- Floor of an eight-rotor drone's hub. It ties arms and legs together and carries electronics. 100 a year.
- Datum: hub centre, 0° at a leg. Positions are radius, then sideways offset, in mm.
- Hinge blocks at 22.5° + 45° steps: spigot 16.9 at 218; M4 at 202 and 230, ±14.5. Arms start at 240.
- Leg sockets every 90°: M4 at 194.7 and 213.7, ±22.
- M4 spacers: 232, ±15 every 45°; 136, −30 every 90°.
- Panels 1.5 thick every 45°, inner face at 220, tabs 16 wide at ±42.
- M3 supports: 70 every 90°; 103 and 177 at 45°, 135°, 180°, 315°; 107 and 163 at 225°; 0, ±36 at 45°.
- Central battery socket 26 × 60, short side along 45°.
- X, Y: M12 gland (146, −144); 6.35 antenna thread (−160, −134).
- Each hinge pulls outward with 1.64 kN. A 50 V board stands 10 above.

The plate needs strength in its own plane and must not conduct under a live board. Phenolic laminate does both, and a router cuts the outline and every hole from flat sheet without tooling.

It is 3 mm thick. If one spigot takes a hinge's whole pull, the hole bears 1,640 / (16.9 × 3) = 32 MPa. The outline is an octagon 472 mm across its flats, which end 4 mm short of the arms. That leaves 9.5 mm outside each 17 mm spigot hole, so shear there is 1,640 / (2 × 9.5 × 3) = 29 MPa.

Hinge screws get close 4.2 mm holes; the other M4 screws get 4.5 mm. The panel slots are 18 × 1.8 mm, because their round ends would foul a 16 mm tab in a shorter slot. The battery socket has 0.5 mm of play all round. Eight vents of 56 × 22 mm lie inboard of the hinges.

CAD program (CadQuery, mm):

```python
"""Lower plate."""

import math
import cadquery as cq

ARMS, LEGS = 8, 4
FIRST_ARM, HEADING = 22.5, 45
ARM_Z = 665
PLATE_T, HUB_GAP = 3, 60
HUB_FLAT, HUB_CORNER_R = 236, 90
FLOOR_Z = ARM_Z - HUB_GAP / 2  # inside face of the lower plate
UNDER_Z = FLOOR_Z - PLATE_T
M3_CLEAR = 3.4
M4_CLOSE = 4.2
M4_CLEAR = 4.5
RIM_SPACER_R, RIM_SPACER_Y = 232, 15
INNER_SPACER = (136, -30)  # between the boards and the arms' leads
VENT_R, VENT = 168, (56, 22)
PANEL_R = 220
PANEL_T = 1.5
PANEL_TAB_Y = 42
PANEL_SLOT = (1.8, 18)
STOP_R = 240
BLOCK_SCREW_X, BLOCK_SCREW_Y = (-38, -10), 14.5
SPIGOT_X = -22
SPIGOT_HOLE = 17
SPLAY, FOOT_R = 15, 372
LEG_TOP_R = FOOT_R - UNDER_Z * math.tan(math.radians(SPLAY))
LEG_SCREWS = [(x, y) for x in (-8, 11) for y in (-22, 22)]
MAIN_SCREW_V = 36
MAIN_SHROUD = (26, 60, 19)
MAIN_R = 4
POWER_HOLE_R = 70
REGULATOR_HOLE_X = 37
REGULATOR_R = 140
REGULATOR_AT, SELECTOR_AT = (45, 135, 315), 180  # directions of four small boards, each on two supports
RADIO_R = 135
RADIO_AT = 225
RADIO_SCREW_X = 28
PAYLOAD_LEAD_AT = (146, -144)
WHIP_AT = (-160, -134)
SMA_HOLE = 6.5
GLAND_HOLE = 12.2  # cable gland M12 x 1.5


def polar(r, angle):
    return r * math.cos(math.radians(angle)), r * math.sin(math.radians(angle))


def turned(point, angle):
    (x, y), (c, s) = point, polar(1, angle)
    return x * c - y * s, x * s + y * c


def ring(d, count=4, start=45):
    return [polar(d / 2, start + 360 * k / count) for k in range(count)]


ARM_ANGLES = [FIRST_ARM + 360 * k / ARMS for k in range(ARMS)]
CORNER_ANGLES = [360 * k / ARMS for k in range(ARMS)]
LEG_ANGLES = [360 * k / LEGS for k in range(LEGS)]
BLOCK_HOLES = [(x, s * BLOCK_SCREW_Y) for x in BLOCK_SCREW_X for s in (-1, 1)]
BLOCK_SCREWS = [turned((STOP_R + x, y), a) for a in ARM_ANGLES for x, y in BLOCK_HOLES]
RIM_SPACERS = [turned((RIM_SPACER_R, s * RIM_SPACER_Y), a) for a in CORNER_ANGLES for s in (-1, 1)]
SPACERS = RIM_SPACERS + [turned(INNER_SPACER, a) for a in LEG_ANGLES]
SOCKET_SCREWS = [turned((LEG_TOP_R + x, y), a) for a in LEG_ANGLES for x, y in LEG_SCREWS]
BOARD_POSTS = ring(2 * POWER_HOLE_R, start=0) + [polar(REGULATOR_R + s * REGULATOR_HOLE_X, a) for a in (*REGULATOR_AT, SELECTOR_AT) for s in (-1, 1)]
RADIO_SCREWS = [polar(RADIO_R + s * RADIO_SCREW_X, RADIO_AT) for s in (-1, 1)]
MAIN_SCREWS = [turned((0, s * MAIN_SCREW_V), HEADING) for s in (1, -1)]

# The octagon, the holes for hinges and spacers, and the slots for the panels' tabs.
plate = (
    cq.Workplane("XY")
    .polygon(ARMS, 2 * HUB_FLAT / math.cos(math.pi / ARMS))
    .extrude(PLATE_T)
    .edges("|Z")
    .fillet(HUB_CORNER_R)
    .faces(">Z")
    .workplane()
    .pushPoints(BLOCK_SCREWS)
    .hole(M4_CLOSE)
    .pushPoints(ring(2 * (STOP_R + SPIGOT_X), ARMS, FIRST_ARM))
    .hole(SPIGOT_HOLE)
    .pushPoints(SPACERS)
    .hole(M4_CLEAR)
)
for a in CORNER_ANGLES:
    tabs = [turned((PANEL_R + PANEL_T / 2, y), a) for y in (PANEL_TAB_Y, -PANEL_TAB_Y)]
    plate = plate.pushPoints(tabs).slot2D(PANEL_SLOT[1], PANEL_SLOT[0], a + 90).cutThruAll()

main_opening = (
    cq.Workplane("XY")
    .rect(MAIN_SHROUD[0] + 1, MAIN_SHROUD[1] + 1)
    .extrude(PLATE_T)
    .edges("|Z")
    .fillet(MAIN_R)
    .rotate((0, 0, 0), (0, 0, 1), HEADING)
)

plate = (
    plate.polarArray(VENT_R, FIRST_ARM, 360, ARMS)
    .slot2D(*VENT, 90)
    .cutThruAll()
    .cut(main_opening)
    .pushPoints(SOCKET_SCREWS)
    .hole(M4_CLEAR)
    .pushPoints(BOARD_POSTS + RADIO_SCREWS + MAIN_SCREWS)
    .hole(M3_CLEAR)
    .pushPoints([PAYLOAD_LEAD_AT])
    .hole(GLAND_HOLE)
    .pushPoints([WHIP_AT])
    .hole(SMA_HOLE)
)

result = plate
```
